In a hollow-shaft worm reducer this part carries the worm wheel and passes its torque to the camshaft inside it. Positions are in mm either way from the wheel's middle plane.

- Camshaft: 31.72 across, key 6.35 square and 76.2 long, its top 18.75 from the axis.
- Worm wheel: bore 50, length 46 (±23), key 14 x 9 x 40; pressed on from one end.
- Two ball bearings 6009 (45 x 75 x 16), inner faces at ±26; on the end where the wheel enters, a loose 3 mm ring fills the gap between wheel and bearing.
- Two seals for 45, between 50 and 58 on each side.
- The ends must reach past the seals but stay short of ±61.
- 92 N m steady, 138 N m at peak, 58 rpm, in oil.
- 300 a year.

There is little wall to share between two keys. With a 31.75 mm bore and a 50 mm wheel seat, the camshaft's keyway reaches 18.9 mm from the axis and the wheel's keyseat comes down to 19.5 mm. On the same side only 0.6 mm would stand between them, so I put them opposite each other.

The hub is turned from C45 bar, 120 mm long. Journals of 45 mm run out to both ends and serve bearings and seals alike. The wheel slides over one journal onto its seat and stops at a 54 mm collar, 3 mm wide, which also spaces the bearing on that side.

At 138 N m the wheel's key carries 5.5 kN. On 5.5 x 26 mm of keyseat wall that is 39 MPa, easy for C45 without hardening. The long keyway is broached right through. Both journals and the wheel's seat are ground in one holding, so the wheel runs true to its bearings, with undercuts at the shoulders.

CAD program (OpenSCAD, mm):

```openscad
// Wheel hub. The wheel's key lies opposite the camshaft's.

$fn = 96;
eps = 0.01;

JOURNAL = 0.017;  // k5 to m5, on a bearing's seat
KEY_ROOM = 0.15;
EDGE = 0.5;
UNDERCUT = [2, 0.3];  // width and depth, where a ground journal meets its shoulder
HUB_BEARING = [45, 75, 16];  // 6009
SHAFT_D = 31.75;
INCH_KEY = 6.35;
INCH_KEY_FLOOR = 12.4;
INCH_KEYWAY_R = INCH_KEY_FLOOR + INCH_KEY + KEY_ROOM;
HUB_SHOULDER_Y = 26;
HUB_END = 60;
WHEEL_BORE = 50;
WHEEL_KEY = [14, 9, 40];  // DIN 6885 A
WHEEL_KEY_FLOOR = WHEEL_BORE / 2 - 5.5;
WHEEL_SPACER = [45, 55, 3];  // DIN 988 S; the wheel lies between it and the hub's collar
HUB_COLLAR_D = 54;
WHEEL_END = HUB_SHOULDER_Y - WHEEL_SPACER[2];

// A round-ended keyseat in a shaft along z, with its floor at that x.
module keyseat(floor, middle, width, length) {
    translate([floor, 0, middle])
        rotate([0, sign(floor) * 90, 0])
            linear_extrude(width)
                hull()
                    for (side = [-1, 1])
                        translate([side * (length - width) / 2, 0])
                            circle(d = width);
}

// A keyway on the +x side of a bore along z.
module keyway(roof, z0, z1, width) {
    translate([0, -width / 2, z0 - eps])
        cube([roof, width, z1 - z0 + 2 * eps]);
}

// Outline points from a shoulder at z up to its ground journal.
function undercut(r, z) = [
    [r - UNDERCUT[1], z],
    [r - UNDERCUT[1], z + UNDERCUT[0] / 2],
    [r, z + UNDERCUT[0]]
];

// Outline points, mirrored at z = 0.
function flipped(points) =
    [for (i = [len(points) - 1 : -1 : 0]) [points[i][0], -points[i][1]]];

r = (HUB_BEARING[0] + JOURNAL) / 2;
bore = SHAFT_D / 2;
seat = (WHEEL_BORE + JOURNAL) / 2;
collar = HUB_COLLAR_D / 2;
end = [[r, HUB_END - 2], [r - 1, HUB_END], [bore + 1, HUB_END], [bore, HUB_END - 1]];

difference() {
    rotate_extrude()
        polygon(concat(
            flipped(concat(undercut(r, WHEEL_END - EDGE), end)),
            [[seat - EDGE, EDGE - WHEEL_END], [seat, 2 - WHEEL_END]],
            flipped(undercut(seat, -WHEEL_END)),
            [[collar, WHEEL_END], [collar, HUB_SHOULDER_Y]],
            undercut(r, HUB_SHOULDER_Y),
            end
        ));
    keyway(INCH_KEYWAY_R, -HUB_END, HUB_END, INCH_KEY);
    keyseat(-WHEEL_KEY_FLOOR, 0, WHEEL_KEY[0], WHEEL_KEY[2]);
}
```
